Two limit switch cables, each 6 mm thick, come out through the side wall of a furnace's terminal housing and must turn at once toward the housing's front. We need something to shield them along that stretch, as people work beside it.

The wall is upright, 3 mm thick and of welded mild steel. Measured back from its front edge, the cable hole is centred at 60 mm. It holds a rubber grommet whose flange is 25 mm across and stands 2 mm off the wall. The furnace's round shell begins 191 mm behind the front edge. Beside the wall there are at least 45 mm of free room. The cables leave toward the front, and must be able to be drawn in once the housing is finished. There is no load apart from knocks, and the shop is dry. 30 a year.

The cables need a closed channel along the wall with a side entrance at the grommet and an open front. Square tube gives that with one saw cut at each end and one drilled hole, and its flat side lies against the wall for welding. I use S235, like the housing.

The tube is 40 x 40 x 2 mm. Its 36 mm inside leaves two 6 mm cables room to turn from the grommet toward the front, and it stays within the 45 mm beside the wall.

The hole is 30 mm across and sits 60 mm from the front end, on the grommet's axis. It clears the 25 mm flange by 2.5 mm all round, so the grommet can be fitted after welding and painting. The flange is as thick as the tube's wall, so it doesn't stand into the channel.

At 170 mm long, the tube ends flush with the wall's front edge and stops 21 mm short of the shell.

The model, in FreeCAD:

```python
"""Cable duct. x runs toward the housing's front from the furnace's axis, so the wall's front edge is at x = 870; z is up, and the wall lies on the tube's -y side."""

import FreeCAD as App
import Part
from FreeCAD import Vector

HOUSING_R = 870
DUCT = 40
DUCT_T = 2
DUCT_R = 700
DUCT_HOLE_R = 810
DUCT_HOLE = 30


def peg(d, start, way, length):
    return Part.makeCylinder(d / 2, length, Vector(*start), Vector(*way))


def rounded_bar(w, h, r, x0, x1):
    bar = Part.makeBox(x1 - x0, w, h, Vector(x0, -w / 2, -h / 2))
    long_edges = [e for e in bar.Edges
                  if abs(e.Vertexes[0].X - e.Vertexes[-1].X) > 0.001]
    return bar.makeFillet(r, long_edges)


def box_tube(w, h, wall, x0, x1):
    outer = rounded_bar(w, h, 2 * wall, x0, x1)
    inner = rounded_bar(w - 2 * wall, h - 2 * wall, wall, x0, x1)
    return outer.cut(inner)


tube = box_tube(DUCT, DUCT, DUCT_T, DUCT_R, HOUSING_R)
duct = tube.cut(peg(DUCT_HOLE, (DUCT_HOLE_R, 0, 0), (0, -1, 0), DUCT))  # clears the grommet in the housing's wall

result = duct
Part.show(result)
```
